A small indoor robot's battery comes out through the belly on this part, which also closes the opening; the pack measures 135 × 44 × 25 mm, weighs 0.38 kg and needs soft support with a little room to swell. From the opening's centre, x running to the rear: the opening is 158.6 × 49.6 mm with 3.3 mm corners, through a 2.5 mm floor, and has a notch 6.6 mm wide and 3 mm deep in its front end at y = -10.5, and a round one for a finger, 15 mm across, in its rear end, centred at x = 81, y = 1; four M3 threads face down at x = ±74, y = ±19.1, level with the floor's upper face; the pack's centre lies at y = 1, and a strap comes down over it 27 mm above that face, with holes at x = ±73.2, y = 1. It must go in one way round only and stay flush below, and five are needed a year.

The part combines a lid, a tray and two posts, and only five are made a year, so I print it in PA12 by laser sintering and use it as printed.

The plate is 158 × 49 mm and 2.5 mm thick, flush with the floor, with 0.3 mm of gap all round except at the finger notch. A 6 mm wide key at its front end enters the notch and stops it from going in backwards. Countersinks 1.7 mm deep keep the four M3 heads flush.

Two posts, 27 mm high, carry the strap and take its screws. They stand 2 mm from the pack's ends, so 3 mm foam pads there are squeezed by a third and still give if the pack swells. Along one side a 5 mm high rail touches the pack. Along the other, a second rail and two uprights 13 mm high stand 2 mm off, and the uprights back two more pads, which push the pack against the first rail.

The model, in build123d:

```python
"""Battery hatch. The battery comes out of the belly on it, and lies between foam pads with room to swell.
The origin is the robot's: the opening's centre lies at x = -0.5, y = 59.5, and the floor's upper face at z = 20."""

from build123d import *

BELLY_Z = 17.5
FLOOR_Z = 20
BATTERY_X, BATTERY_Y, BATTERY_H, SIDE_FOAM_X = (-68, 67), (38.5, 82.5), 25, (-40, 40)
STRAP_T = 2.5
STRAP_POST = 7.4
FOAM_L = 18
FOAM_W = 12
FOAM_GAP = 2
HATCH_X = (-79.5, 78.5)
HATCH_Y = (35, 84)
HATCH_SCREW_X = (-74.5, 73.5)
HATCH_SCREW_Y = (40.4, 78.6)
HATCH_KEY_Y = (46, 52)
CLEARANCE = {3: 3.4, 4: 4.5}
ADD = Mode.ADD
CUT = Mode.SUBTRACT
Z = Vector(0, 0, 1)


def about(middle, half):
    return middle - half, middle + half


def seat(point, way, x=None):
    """A place whose z points along way: out of the work, for a screw."""
    return Plane(origin=point, z_dir=way, x_dir=x).location


def outline(*corners, r=0):
    """A polygon. A corner's third number, or else r, rounds it."""
    with BuildSketch() as sketch:
        Polygon(*[c[:2] for c in corners], align=None)
        for c in corners:
            if radius := c[2] if len(c) > 2 else r:
                fillet(sketch.vertices().sort_by_distance((c[0], c[1], 0))[0], radius)
    return sketch.sketch


def rect(u, v, r=0):
    return outline((u[0], v[0]), (u[1], v[0]), (u[1], v[1]), (u[0], v[1]), r=r)


def push(sketch, axis, span, mode=ADD, at=Location()):
    """Extrudes a sketch along an axis, over span. The sketch is drawn in the two other axes, in their order."""
    low, high = sorted(span)
    plane = Plane(at * {"x": Plane.YZ.offset(low), "y": Plane.XZ.offset(-high), "z": Plane.XY.offset(low)}[axis].location)
    extrude(plane * sketch, amount=high - low, dir=plane.z_dir, mode=mode)


def block(x, y, z, mode=ADD, at=Location()):
    push(rect(sorted(x), sorted(y)), "z", z, mode, at)


def spin(*profile, mode=ADD, at=Location()):
    """Revolves (radius, z) corners about z."""
    revolve(at * Plane.XZ.location * outline(*profile), Axis(at), mode=mode)


def rounds(places, *steps, mode=CUT):
    """Stepped holes or pins under each place: steps are (diameter, from depth, to depth)."""
    with Locations(*places):
        for d, start, end in steps:
            with Locations((0, 0, -(start + end) / 2)):
                Cylinder(d / 2, abs(end - start), mode=mode)


def screw_holes(places, d, grip, length, sink=0):
    """For thread-forming screws: clearance through grip, then a pilot of 0.8 d; a counterbore of sink over the head."""
    rounds(places, (d + 0.3, -0.01, grip), (0.8 * d, grip, length + 1), *[(1.9 * d + 0.5, -sink, 0)] * bool(sink))


def countersinks(places, d, depth, sink=0):
    """Clearance holes for ISO 10642 screws."""
    head, clear = 1.12 * d, CLEARANCE[d] / 2
    for place in places:
        spin((0, sink + 0.1), (head, sink + 0.1), (head, 0), (clear, clear - head), (clear, -depth), (0, -depth), mode=CUT, at=place)


SIDES = (-1, 1)  # front, rear
STRAP_Z = FLOOR_Z + BATTERY_H + FOAM_GAP
HATCH_SCREWS = [seat((x, y, BELLY_Z), -Z) for x in HATCH_SCREW_X for y in HATCH_SCREW_Y]
BATTERY_MIDDLE = sum(BATTERY_Y) / 2
STRAP_SCREWS = [Pos(x + end * (FOAM_GAP + STRAP_POST / 2), BATTERY_MIDDLE, STRAP_Z + STRAP_T) for end, x in zip(SIDES, BATTERY_X)]


def hatch_plan(grow=0):
    """A key at its front edge lets it in one way round only."""
    key = rect((HATCH_X[0] - 3 - grow, HATCH_X[0] + 3), (HATCH_KEY_Y[0] - grow, HATCH_KEY_Y[1] + grow), 1)
    return rect((HATCH_X[0] - grow, HATCH_X[1] + grow), (HATCH_Y[0] - grow, HATCH_Y[1] + grow), 3 + grow) + key


with BuildPart() as hatch:
    push(hatch_plan(), "z", (BELLY_Z, FLOOR_Z))
    for y in ((HATCH_Y[0], BATTERY_Y[0] - FOAM_GAP), (BATTERY_Y[1], HATCH_Y[1])):
        block((BATTERY_X[0] + 2, BATTERY_X[1] - 2), y, (FLOOR_Z, FLOOR_Z + 5))
    for x in SIDE_FOAM_X:
        block(about(x, FOAM_L / 2), (HATCH_Y[0], BATTERY_Y[0] - FOAM_GAP), (FLOOR_Z, FLOOR_Z + 1 + FOAM_W))
    for screw in STRAP_SCREWS:
        block(about(screw.position.X, STRAP_POST / 2), about(BATTERY_MIDDLE, FOAM_W / 2), (FLOOR_Z, STRAP_Z))
    screw_holes(STRAP_SCREWS, 2.9, STRAP_T, 9.5)
    countersinks(HATCH_SCREWS, 3, FLOOR_Z - BELLY_Z)

result = hatch.part
```
